Until a target aircraft lands in the sea, its folded rescue float, about 0.35 L of cloth before folding, needs a smooth cover at the tail; the float then pushes the cover off and keeps it on its end. The cover butts on a housing with a round end about 149 mm across, where three lugs reach 12 mm inside it at 75°, 180° and 285° from the top, each with an M2.5 thread 6 mm from the rim for a nylon screw, which the filling float shears. To let the float out, the housing's top is cut away for 60 mm ahead of the rim, down to 40 mm above the cover's axis, just under the jet exhaust. The float's cuff is bonded inside, beyond the lugs. Flight suction pulls with about 80 N, up to 300 mm of length is free, and 60 are wanted a year.

The cover is round, thin and thrown off into the sea on every flight, so it should be light and hard to crack. It is spun from soft 1.5 mm 5052-O in two stages, with an anneal between them; H32 sheet would crack on so deep a cone.

It is 280 mm long, and its flank steepens from 9° at the rim to 17° near a rounded tip, which closes the airflow smoothly. Inside there is about 2 L, over five times the cloth's own volume, so the float can be folded loosely and won't jam.

The last 20 mm is a plain 9° cone. Its outer 12 mm slips over the lugs and the inner 8 mm is left for the cuff's bond, so neither gets in the other's way. Three 2.9 mm holes, drilled in a jig, pass the screws. The spinning leaves a 5 mm hole at the tip.

The metal ends at the rim, and alone it leaves the cut in the housing's top open, 60 mm long and about 130 mm wide, with the folded cloth bare under the exhaust. The cover therefore carries a flap of aluminised glass cloth, 87 mm long: 10 mm are bonded with silicone inside the rim between the two upper lugs, 64 mm span the cut, and 13 mm are tucked under its front edge. That edge lies up to 15 mm further out than the rim, so the way across is up to 62 mm (√(60² + 15²)), which leaves 2 mm of slack. A metal tongue would dig into the filled float, which swells wider than the rim. The flap is 160 mm wide at the rim, to pass between the lugs, and 200 mm at its front, where the housing measures 184 mm round the inside of the cut, so its sides are tucked under too. Over the cut, suction lifts the flap with about 36 N (80 N x 7,800 / 17,400 mm²). With its slack the flap bulges by about 7 mm and pulls at its ends with about 40 N (36 N x 62 / (8 x 7)), which would draw a loose edge out; a taut one would pull harder. Four 6 mm spots of silicone, two on each side, therefore hold the tucked edge to the housing. At about 1 N/mm² they carry some 110 N, well under the 400 N or so that shears the three nylon screws (3 x 3.4 mm² x 40 N/mm²), so the float should tear them too; a trial filling has yet to show it.

The part in OpenSCAD (millimetres):

```openscad
// Tail cone: its tip is at z = 0, its rim toward +z and its top toward -y.

$fn = 240;
eps = 0.01;

CLEARANCE = 2.9;  // M2.5, ISO 273, medium
TAIL_CONE_LENGTH = 280;
TAIL_CONE_TIP = 13;
TAIL_CONE_SLOPES = [17, 9];
TAIL_CONE_SHEET = 1.5;
TAIL_CONE_LAP = 20;
LUG_ANGLES = [75, 180, 285];
LUG_REACH = 12;

flat = 4;
corner = TAIL_CONE_TIP - flat;
steep = TAIL_CONE_SLOPES[0];
gentle = TAIL_CONE_SLOPES[1];
big = (TAIL_CONE_LENGTH - TAIL_CONE_LAP - corner + corner * sin(steep)) / (sin(steep) - sin(gentle));
centre = [flat, corner] - [cos(steep), -sin(steep)] * (big - corner);

function reverse(points) = [for (i = [len(points) - 1 : -1 : 0]) points[i]];

// The end of the ogive, where the straight rim begins, depth under the outside.
function rim_start(depth) = centre + [cos(gentle), -sin(gentle)] * (big - depth);

// The rim's line, from the ogive to the open end.
rim = [sin(gentle), cos(gentle)] * (TAIL_CONE_LAP / cos(gentle));

// The tail cone's profile as [radius, z], depth under its outside, from the hole in its tip to its rim.
function tail_cone_wall(depth, tip_steps = 32, ogive_steps = 40) = [
    [2.5, depth],
    for (i = [0 : tip_steps])
        let (a = 90 + (steep - 90) * i / tip_steps)
        [flat, corner] + [cos(a), -sin(a)] * (corner - depth),
    for (i = [1 : ogive_steps])
        let (a = steep + (gentle - steep) * i / ogive_steps)
        centre + [cos(a), -sin(a)] * (big - depth),
    rim_start(depth) + rim
];

// Holes round the tail cone's rim, square to its outside.
module shear_screw_holes(d, depth) {
    p = rim_start(0) + rim * (1 - LUG_REACH / 2 / TAIL_CONE_LAP);
    for (angle = LUG_ANGLES)
        rotate([0, 0, angle - 90])
            translate([p[0], 0, p[1]])
                rotate([0, 90 + gentle, 0])
                    translate([0, 0, -depth])
                        cylinder(d = d, h = depth + 2);
}

// The metal alone: the flap of glass cloth is bonded inside the rim afterwards, between the two upper lugs.
difference() {
    rotate_extrude()
        polygon(concat(tail_cone_wall(0), reverse(tail_cone_wall(TAIL_CONE_SHEET))));
    shear_screw_holes(CLEARANCE, 2 * TAIL_CONE_SHEET);
}
```
